The floor of a steam steriliser's pressure vessel, where the water boils. Datum: centre of the floor's inner face.

- Shell above: 405 mm outside, 2.5 mm wall. Its lower edge is 66 mm above the datum, and the two are welded together.
- Drain outlet: an 18 mm spigot at the centre, welded in level with the floor. All water should run to it.
- Heater: two M14 glands at (0, ±48), clamped through the floor on washers 24 mm across, with nuts 21 mm across flats below.
- Float switch: M10 stem at (-55, 0), on a 17 mm washer, with a nut 16 mm across flats below.
- These washers must seal steam at 2.2 bar and 134 °C.
- Cold water test at 2.86 bar, without leak or lasting bend.
- Descaled regularly. 1,500 a year.

Washers need a flat seat, while pressure favours a curved head. So the head is dished, with a flat centre 136 mm across. The float's nut reaches furthest out, to 64 mm from the centre, and stays on the flat. The flat is also the lowest part, so water gathers there and runs off by the drain in its middle. But the flat itself is level and keeps a thin film, so not all the water runs out: the rest must be wiped up after draining.

The flat governs the thickness. As a plate of 68 mm radius with freely turning edges it would see 1.24 × 0.286 × (68 / 4)² = 102 MPa in the water test. Holes and a yielding edge can add to that: to be tested. At 2.5 mm the same sum gives 262 MPa, beyond the yield of 304.

The head is pressed from a 4 mm blank. A knuckle of 38 mm outside radius leads the sheet round into a short upright rim, which gives a square butt to the shell. Outside the two are flush, and the 1.5 mm difference in wall falls inside.

The holes, 18.4, 14.5 and 10.5 mm, are pierced after pressing, since forming would pull them out of round and out of place.

The part in OpenSCAD (millimetres):

```openscad
// Bottom. The origin is the centre of its outer face, HEAD_T (4 mm) below the brief's datum; z points up.

$fn = 180;
eps = 0.01;

DECK_Z = 813;
SPONGE_SET = 2;
BORE_R = 200;
DEPTH = 600;
SHELL_H = 500;
SHELL_T = 2.5;
HEAD_T = 4;
RING_H = 30;
RING_Z = DECK_Z + SPONGE_SET;
LAND_H = 4;
SHELL_R = BORE_R + SHELL_T;
SHELL_Z = RING_Z - SHELL_H;
FLOOR_Z = RING_Z + RING_H + LAND_H - DEPTH;

BOTTOM_FLAT = 68;
BOTTOM_KNUCKLE = 38;
BOTTOM_ANGLE = 26;
BOTTOM_HEIGHT = SHELL_Z - FLOOR_Z + HEAD_T;

HEATER_LEG = 48;
FLOAT_X = -55;
SPIGOT_D = 18;
BOTTOM_HOLES = [
    [0, 0, SPIGOT_D + 0.4],
    [FLOAT_X, 0, 10.5],
    [0, HEATER_LEG, 14.5],
    [0, -HEATER_LEG, 14.5]
];

ARC_STEPS = 16;

// Points of an arc about c, from angle a0 to a1
function arc(c, r, a0, a1, first = 0) =
    [for (i = [first : ARC_STEPS])
        let (a = a0 + (a1 - a0) * i / ARC_STEPS)
        c + r * [cos(a), sin(a)]];

// Half profile of a dished head that stands on its crown; inset gives a parallel face.
module dish(r, flat, knuckle, angle, height, inset = 0) {
    crown = knuckle + (r - flat - knuckle) / sin(angle);
    crown_c = [flat, crown];
    knuckle_c = crown_c + (crown - knuckle) * [sin(angle), -cos(angle)];
    polygon(concat(
        [[0, inset]],
        arc(crown_c, crown - inset, -90, angle - 90),
        arc(knuckle_c, knuckle - inset, angle - 90, 0, first = 1),
        [[r - inset, height], [0, height]]
    ));
}

// The sheet with round holes [x, y, d] in its flat face.
module pierced(holes, depth = 12) {
    difference() {
        children();
        for (h = holes)
            translate([h[0], h[1], 0])
                cylinder(d = h[2], h = depth, center = true);
    }
}

pierced(BOTTOM_HOLES, depth = BOTTOM_HEIGHT)
    rotate_extrude()
        difference() {
            dish(SHELL_R, BOTTOM_FLAT, BOTTOM_KNUCKLE, BOTTOM_ANGLE, BOTTOM_HEIGHT);
            dish(SHELL_R, BOTTOM_FLAT, BOTTOM_KNUCKLE, BOTTOM_ANGLE, BOTTOM_HEIGHT + eps, inset = HEAD_T);
        }
```
